Each end of a belt slide has a toothed wheel turning on a fixed axle, held at its lower end only. Both ends take the same axle, so 2,000 are needed a year.

- Carrier: an aluminium part with a 6.5 mm hole, at least 8.5 mm deep. Its top face is the datum. The axle must stay put without a fastener below.
- Wheel: runs on two ball bearings of 6 mm bore, inner rings 8.2 mm across. With their spacer they are 16 mm long. The wheel and outer rings must not touch the carrier.
- The inner rings are clamped from above by an M3 screw and a 9 mm washer.
- Load: 460 N sideways, 9 mm above the carrier. At the driven wheel a gear adds 160 N at 18.75 mm.
- The axle does not turn.

Held at one end, the axle is a short cantilever, and the bearings' 6 mm bore fixes its thickness. The worst section is just above the collar, 1 mm over the carrier. With both loads in the same direction it sees (460 × 8 + 160 × 17.75) / 21 = 310 MPa. Mild steel would take a set, so it is turned from quenched and tempered 42CrMo4 and blackened.

The foot is 6.535 mm, a press of 0.035 mm in the carrier's hole, and 8 mm long. A collar 8.2 mm across and 1 mm high carries the inner ring and lifts the wheel clear of the carrier. The journal is 5.98 mm, so bearings slide on by hand.

It ends 0.2 mm below the top of the bearing stack, so the washer clamps the rings and not the axle. The M3 thread is 6.5 mm deep, and its core hole stops well above the stressed section.

CAD program (CadQuery, mm):

```python
"""Wheel axle."""

import cadquery as cq

EDGE_BREAK = 0.3
PITCH = {2.5: 0.45, 3: 0.5, 4: 0.7, 5: 0.8}
TAP_DRILL = {2.5: 2.05, 3: 2.5, 4: 3.3, 5: 4.2}
RUN_OUT = 2.5  # pitches of core hole under a blind thread
BEARING_BORE = 6
RING_D = 8.2
HUB_L = 16  # over both bearings of a wheel
AXLE_FOOT_D, AXLE_FOOT_L, AXLE_PRESS, AXLE_COLLAR = 6.5, 8, 0.035, 1
AXLE_D, AXLE_L, AXLE_THREAD = BEARING_BORE - 0.02, AXLE_COLLAR + HUB_L - 0.2, 6.5


def tapped(body, size, depth):
    """A blind tapped hole with its core hole, going down from the top of the body."""
    return (
        body.faces(">Z").workplane().hole(size, depth)
        .faces(">Z").workplane().hole(TAP_DRILL[size], depth + RUN_OUT * PITCH[size])
    )


axle = (
    cq.Workplane("XY", origin=(0, 0, -AXLE_FOOT_L))
    .circle((AXLE_FOOT_D + AXLE_PRESS) / 2).extrude(AXLE_FOOT_L)
    .faces(">Z").workplane().circle(RING_D / 2).extrude(AXLE_COLLAR)
    .faces(">Z").workplane().circle(AXLE_D / 2).extrude(AXLE_L - AXLE_COLLAR)
    .faces("<Z or >Z").edges().chamfer(EDGE_BREAK)
)

result = tapped(axle, 3, AXLE_THREAD)
```
